Please design the front body cover of an indoor floor-cleaning robot. Datum: x = 0 on the centre line, z = 0 at the floor, the robot drives toward −y. It meets the back covers at an upright seam at y = −96, where the body's half width is 294 at z = 220, 286 at 445, 277 at 645 and 259 at 840. Above it sits a hood; that seam runs straight in side view from y −380, z 622 to y −90, z 845. Leave 0.8 mm at both seams. A lidar looks out below z = 220. Inside, a water tank reaches y = −252 at half width 212, its upright corners rounded to a radius of 62, and frame uprights stand at y = −114. Stay behind y = −400. Four distance sensors have 15.9 mm spigots, at x ±125, z 502 in front, and at y −183, z 506 on the flanks. It sees splashes, cleaning agents and light knocks, and carries nothing but the front edges of the back covers, which are screwed to it at four heights on each flank. We need 1,000 a year.

A large, lightly loaded cover at 1,000 a year suits vacuum forming: 3 mm ABS, one piece, trimmed by router. The 3 mm is the finished wall: over the tool's face, top and bottom the sheet stretches from about 0.35 to 0.71 m², twice its area, so it has to start about 6 mm thick. The seam at y = −96 is the widest line of the body, and from there the flanks close in by 0.028 mm per mm, about 1.6°, so the shell comes off its tool. In plan the front is one full curve with no tight corners, which keeps the sheet from thinning locally over a draw of about 270 mm and makes the wall stiffer than a flat one. The lower edge is cut level at z = 220, clear of the lidar's view. The top edge follows the hood's sloping seam 0.44 mm below it. With the hood cut alike, that leaves 0.7 mm on the flanks and 1.0 mm in front, not an even 0.8 mm; the difference is less than the scatter of forming and trimming a cover of this size. The upright edges stand back by half the gap, 0.4 mm. The only holes are the four of 16 mm for the sensors, cut square to the skin after forming. No screw goes through the face; fixings can be bonded to the inside.

The part in CadQuery (millimetres):

```python
"""Front shell."""

import math
import cadquery as cq

WALL = 3  # vacuum-formed ABS
SEAM = 0.8  # gap between two covers
AXIS_Y = 20  # bearings round the body are taken from here
BODY_ROWS = [(200, 294.5, -368, 389, 2.5, 4.5), (445, 286.5, -358, 380, 2.4, 4.1), (645, 277.5, -336, 370, 2.25, 3.7),
             (790, 266, -311, 358, 2.2, 3.45), (900, 250, -289, 343, 2.2, 3.25), (1060, 224, -254, 313, 2.2, 3.05)]
BODY_DRAFT = 0.028  # both shells narrow away from their seam
FOOT_Z = 220  # lower edge of the body, roof of the lidar slot
SPLIT_Y = -96  # upright seam in each flank, where the body is widest
HOOD_SEAM = [(-380, 622), (-90, 845)]  # seen from the side: line
POD_X = 125
POD_Z = 502
SIDE_POD_Y = -183
POD_HOLE = 16


def body_row(z):
    k = min(max(sum(r[0] <= z for r in BODY_ROWS) - 1, 0), len(BODY_ROWS) - 2)
    p, a, b, q = BODY_ROWS[max(k - 1, 0)], BODY_ROWS[k], BODY_ROWS[k + 1], BODY_ROWS[min(k + 2, len(BODY_ROWS) - 1)]
    h, t = b[0] - a[0], (z - a[0]) / (b[0] - a[0])
    return [a[i] + (b[i] - a[i]) * t * t * (3 - 2 * t) + h * t * (1 - t) * ((1 - t) * (b[i] - p[i]) / (b[0] - p[0]) - t * (q[i] - a[i]) / (q[0] - a[0]))
            for i in range(1, 6)] + [SPLIT_Y, BODY_DRAFT]


def reach(shape, t):
    """Radius of a plan at the bearing t: 0 is ahead, 90 is +x, 180 astern."""
    half, front, back, full_front, full_back, widest, draft = shape
    s, c = abs(math.sin(math.radians(t))), math.cos(math.radians(t))

    def beyond(r):
        y = AXIS_Y - r * c - widest
        depth, n = (widest - front, full_front) if y < 0 else (back - widest, full_back)
        return ((r * s / (half - draft * (math.hypot(y, 14) - 14))) ** n + (abs(y) / depth) ** n) ** (1 / n) - 1
    r = 300
    for _ in range(5):
        r -= (off := beyond(r)) * 0.01 / (beyond(r + 0.01) - off)
    return r


def polar(t, r, z):
    return cq.Vector(r * math.sin(math.radians(t)), AXIS_Y - r * math.cos(math.radians(t)), z)


def plain(t, z):
    return polar(t, reach(body_row(z), t), z)


def normal(t, z):
    return (plain(t + 0.05, z) - plain(t - 0.05, z)).cross(plain(t, z + 0.05) - plain(t, z - 0.05)).normalized()


def under(t, z, depth):
    """The point at height z that lies so deep under the surface."""
    at = z
    for _ in range(4 if depth else 0):
        at = z + depth * normal(t, at).z
    p = plain(t, at) - normal(t, at) * depth
    return cq.Vector(p.x, p.y, z)


def solve(f, low, high):
    rising = f(high) > f(low)
    for _ in range(40):
        middle = (low + high) / 2
        low, high = (low, middle) if (f(middle) > 0) == rising else (middle, high)
    return low


def at_x(x, z):
    return math.copysign(solve(lambda t: plain(t, z).x - abs(x), 0, 64), x)


def at_y(y, z, side=1):
    return side * solve(lambda t: plain(t, z).y - y, 0, 180)


def on_skin(t, z):
    """A plane on the skin: z points out, y up the wall."""
    n = normal(t, z)
    return cq.Plane(plain(t, z), cq.Vector(0, 0, 1).cross(n), n)


def spaced(*stops):
    """Values from stop to stop; a stop is (value, step there)."""
    values = [stops[0][0]]
    while values[-1] < stops[-1][0] - 1e-6:
        k = min(sum(s[0] <= values[-1] for s in stops) - 1, len(stops) - 2)
        (a, p), (b, q) = stops[k], stops[k + 1]
        values.append(values[-1] + p + (q - p) * (values[-1] - a) / (b - a))
    return values


def sector(depth):
    """The solid behind the front shell."""
    angles = spaced((0, 4), (48, 4), (76, 2))
    heights = spaced((FOOT_Z - 20, 60), (860, 60))
    if not depth:
        heights = [heights[0] + 2, *heights[1:-1], heights[-1] - 2]
    wires = []
    for z in heights:
        points = [under(t, z, depth) for t in [-a for a in angles[:0:-1]] + angles]
        skin = cq.Edge.makeSpline(points, parameters=list(range(len(points))))
        wires.append(cq.Wire.assembleEdges([skin, cq.Edge.makeLine(points[-1], points[0])]))
    return cq.Workplane(obj=cq.Solid.makeLoft(wires))


def bore(place, d, depth=14):
    """A round hole through a cover, square to the place."""
    return cq.Workplane(place).workplane(offset=-depth).circle(d / 2).extrude(2 * depth)


SIDES = (1, -1)
FRONT_PODS = [on_skin(at_x(s * POD_X, POD_Z), POD_Z) for s in SIDES]
SIDE_PODS = [on_skin(at_y(SIDE_POD_Y, POD_Z + 4, s), POD_Z + 4) for s in SIDES]

# All that lies ahead of the upright seam and below the hood seam
(y0, z0), (y1, z1) = HOOD_SEAM
drop = 0.55 * SEAM
back_y = SPLIT_Y - SEAM / 2
back_z = z0 - drop + (back_y - y0) * (z1 - z0) / (y1 - y0)
side_view = (
    cq.Workplane("YZ")
    .workplane(offset=-400)
    .polyline([(y0, FOOT_Z), (back_y, FOOT_Z), (back_y, back_z), (y0, z0 - drop)])
    .close()
    .extrude(800)
)

shell = sector(0).intersect(side_view).cut(sector(WALL))
for pod in FRONT_PODS + SIDE_PODS:
    shell = shell.cut(bore(pod, POD_HOLE))

result = shell
```
